Mirrors and a grating stand in a cast box that must stay dark and dust-free. This part closes the box from above.

- Datum: x right from the instrument's middle, y back from its front edge, z up from the bench, in mm.
- The walls end at z 152. On the outside they run from x -42 to 206 and y 69 to 230, with the right front corner cut off between 165/69 and 206/116.
- Six 7 mm posts end at z 154, tapped M3, at x -25, 75 and 150 on y 70.7, and x -25, 75 and 190 on y 228.3.
- A 3 mm foam sheet of the same outline is glued underneath, with 8 mm holes round the posts. It needs at least 3 mm of foam outside each hole.
- It must not rust in a laboratory's air.
- The lid comes off for service. 3,000 a year.

The posts stand 2 mm above the walls. A flat lid that rests on them squeezes the 3 mm foam by 1 mm, however hard the screws are tightened. No rim or fold is needed, so the lid is a plain laser-cut blank of 1.5 mm DC01 steel, which needs no tooling. Black paint on both faces and the edges keeps it from rusting; the foam covers the underside, but it is open-celled and its holes leave the steel round the posts uncovered, so it can't take the paint's place.

The outline follows the box, but reaches out to y 63 and y 236. The foam's holes come within 4 mm of the post centres, so 3.7 mm of foam remains outside them. Along the ends no posts stand in the way, and the lid stops level with the walls.

The six screw holes are 3.4 mm, which gives M3 screws 0.4 mm of play for the tolerance of the casting.

CAD program (CadQuery, mm):

```python
"""Optics lid. x and y run from the brief's datum; z 0 is the lid's underside, 154 above the bench."""

import cadquery as cq

SHEET = 1.5

BOX_SCREWS = [(x, 70.7) for x in (-25, 75, 150)] + [(x, 228.3) for x in (-25, 75, 190)]

BOX_COVER = [(-42, 63), (162, 63), (206, 115), (206, 236), (-42, 236)]
t = SHEET
hole = 3.4

result = (
    cq.Workplane("XY")
    .polyline(BOX_COVER)
    .close()
    .extrude(t)
    .edges("|Z")
    .fillet(4)
    .faces(">Z")
    .workplane(origin=(0, 0, 0))
    .pushPoints(BOX_SCREWS)
    .hole(hole)
)
```
